Under a deck of cards in a dealing machine lies the part wanted here. Datum: the centre of its seat, x toward the exit, z up.

It sits in a 91 x 66 mm pocket on two shelves, which run from x -14 to 26 and from y ±23.5 outward, with M3 threads at x -8 and 20, y ±28. The cards, 88.9 x 63.5 mm, must lie level with their underside at z 5.25. In front they rest on a rubber wheel, 64.6 across and 21 wide, with its axis at x 39.5, z -27. At the rear they rest on this part, over PTFE tape 0.15 thick. The wheel sometimes draws a card back, which must not catch.

A camera at x -26, y 0, z -74 must see both rear corners of the lowest card. A hand may press with 50 N at x -43. Two are made a year.

Camera and hand pull in opposite directions: the rear corners must be open, yet the rear end must bear 50 N. A central tail, 28 mm wide and 4 thick, does both. At its root, 27.2 mm from the load, the stress is 50 x 27.2 / 74.7 = 18 MPa if taken as solid. PLA bears about 50, but the print is only half filled, so this needs a test.

On the tail's end stands a rail whose top lies at z 5.1; with its tape it reaches 5.25. A ramp 9 mm long leads up to it, so a returning card climbs instead of butting. The floor is printed flat in 0.1 mm layers, because the rail's height sets the deck level.

A 24 mm wide cut-out from x 19.5 forward clears the wheel. Four countersunk screws hold the floor to its shelves and keep their heads out of the cards' way. It has 0.3 mm of play to the pocket's walls.

The part in CadQuery (millimetres):

```python
"""Deck floor. Open for the wheel in front and for the camera at the rear corners"""

import cadquery as cq

SINK_HEAD = {3: (6.72, 1.86), 4: (8.96, 2.48)}
CLEARANCE = {3: 3.4, 4: 4.5}
LEAD_IN = 0.4
TOWER_L = 105
TOWER_W = 80
WALL = 7
FACE_X, FACE_Y = TOWER_L / 2, TOWER_W / 2
INNER_X, INNER_Y = FACE_X - WALL, FACE_Y - WALL
SILL_H = 98
WINDOW_W = 24
FLOOR_BOLTS = [(x, y) for x in (-8, 20) for y in (-28, 28)]
AXLE_X, AXLE_H = 39.5, 71
TYRE_D = 61
BAND_T = 0.6
BANDS = ((-9.5, 9), (-8.5, 6.5), (-6.5, 4.5))  # edges of each band, from the tyre outward
CROWN_H = AXLE_H + TYRE_D / 2 + len(BANDS) * BAND_T
CARD_H = CROWN_H - 0.05  # deck and weight dent the bands
FLOOR_T, FLOOR_PLAY = 4, 0.3
FLOOR_X = INNER_X - FLOOR_PLAY
FLOOR_TAIL_W, FLOOR_BODY_X = 28, -16  # the camera sees the card's corners beside the tail
RAIL_L, RAIL_RAMP, RAIL_TAPE = 4, 9, 0.15  # PTFE tape lies on the rail
RAIL_H = CARD_H - RAIL_TAPE - SILL_H


def sunk_hole(at, d, depth, below=0):
    """Clearance hole with a countersink for ISO 10642, down from the current locations; the head lies so far below the face."""
    return at.cskHole(CLEARANCE[d], SINK_HEAD[d][0] + 2 * below, 90, depth)


RAIL_LINE = [(-FLOOR_X, RAIL_H), (RAIL_L - FLOOR_X, RAIL_H), (RAIL_L + RAIL_RAMP - FLOOR_X, FLOOR_T)]

tail = cq.Workplane(origin=(-FLOOR_X, 0, 0)).box(FLOOR_X, FLOOR_TAIL_W, FLOOR_T, centered=(False, True, False))
window = cq.Workplane(origin=(AXLE_X - 20, 0, 0)).box(TYRE_D, WINDOW_W, FLOOR_T, centered=(False, True, False))
# rail that keeps the deck level with the wheel's crown; a card that is drawn back climbs its ramp
rail = (
    cq.Workplane("XZ")
    .polyline([*RAIL_LINE[::-1], (-FLOOR_X, FLOOR_T)])
    .close()
    .extrude(FLOOR_TAIL_W / 2, both=True)
)

floor = (
    cq.Workplane(origin=(FLOOR_BODY_X, 0, 0))
    .box(FLOOR_X - FLOOR_BODY_X, 2 * (INNER_Y - FLOOR_PLAY), FLOOR_T, centered=(False, True, False))
    .union(tail)
    .cut(window)
    .edges("|Z")
    .edges("not <X")
    .fillet(2)
    .faces("<Z")
    .edges()
    .chamfer(LEAD_IN)
    .union(rail)
)
floor = sunk_hole(floor.copyWorkplane(cq.Workplane(origin=(0, 0, FLOOR_T))).pushPoints(FLOOR_BOLTS), 3, FLOOR_T)

result = floor
```
